On top of a laser head sits a bare driver board, 40 mm square. It needs a lid against fingers and dropped screws, and the board must stay visible under it.

Datum is the board's centre, x to the right. Four posts, 6 mm across and 14 mm high, stand on a 32 mm square. M3 cap screws with 5.5 mm heads pass down through lid and posts and clamp the whole head together. The laser's plug is 10 mm long in y and 6 mm in x, stands at (-15, 5) and rises 9.5 mm above the board. Its three wires go straight up, and it must come out without taking the lid off.

The lid should not overhang the board. It weighs on a moving head, so keep it light. 2,000 a year.

A flat sheet on the four posts guards the board from above. Alone it would not keep fingers out at the sides, where the gap under it is 14 mm high and 26 mm wide between posts. So a strip of clear polyester film, 10 mm high and 0.25 mm thick, runs round the outside of the posts, standing on the board. The 4 mm left above it lets air and wires through. By ISO 13857 a fingertip reaches 2 mm through a slot of 4 mm, but 10 mm through one of 6 mm, so a strip 8 mm high would be too low. At the notch, the laser's plug stands in the way.

The strip is a piece of its own, cut straight from flat film, so the model below is of the sheet alone. It is 158 mm long: 148 mm round the posts and 10 mm of overlap, stuck with double-sided tape. It is wrapped on tightly once the screws hold the posts, inside any wires that hang over the board's edge. Should it creep up, the gaps above and below it still add up to 4 mm.

For the sheet I choose clear acrylic, so the board shows through, and cut it by laser, which leaves clean edges and needs no tool.

The sheet is 40 mm square like the board, with 3 mm corners, and 2 mm thick. It weighs under 4 g: 40 × 40 × 2 mm at 1.2 g/cm³. The film adds under 0.6 g. Each screw head sits directly over a post, so clamping squeezes the sheet and does not bend it.

The plug stands near the left edge, so a notch serves better than a hole: the wires can be laid in from the side. It is 13 mm wide and 9 mm deep. That leaves 1.5 mm at each end of the plug and about 1 mm beside it, enough to draw it straight up. The notch stays 2.8 mm from the nearest screw hole, and its inner corners are rounded to 2 mm so that no crack starts there.

The part in FreeCAD (millimetres):

```python
"""Head cover, the sheet alone: the film strip round the posts is a piece of its own. The origin is over the board's centre, on the lid's underside, 14 mm above the board."""

import FreeCAD as App
import Part
from FreeCAD import Vector

CLEAR_M3 = 3.4
HEAD = 40
FAN_HOLES = 32
HEAD_COVER = 2
LEAD_SOCKET_AT = (-15, 5)
COVER_NOTCH = (13, 9)


def square(pitch):
    return [(sx * pitch / 2, sy * pitch / 2) for sx, sy in ((-1, -1), (1, -1), (1, 1), (-1, 1))]


def rounded_plate(length, width, radius, x=0, y=0):
    plate = Part.makeBox(length, width, HEAD_COVER, Vector(x - length / 2, y - width / 2, 0))
    corners = [e for e in plate.Edges if e.BoundBox.ZLength > HEAD_COVER / 2]
    return plate.makeFillet(radius, corners)


cover = rounded_plate(HEAD, HEAD, 3)
for x, y in square(FAN_HOLES):
    cover = cover.cut(Part.makeCylinder(CLEAR_M3 / 2, HEAD_COVER, Vector(x, y, 0)))
cover = cover.cut(rounded_plate(2 * COVER_NOTCH[1], COVER_NOTCH[0], 2, -HEAD / 2, LEAD_SOCKET_AT[1]))

result = cover
Part.show(result)
```
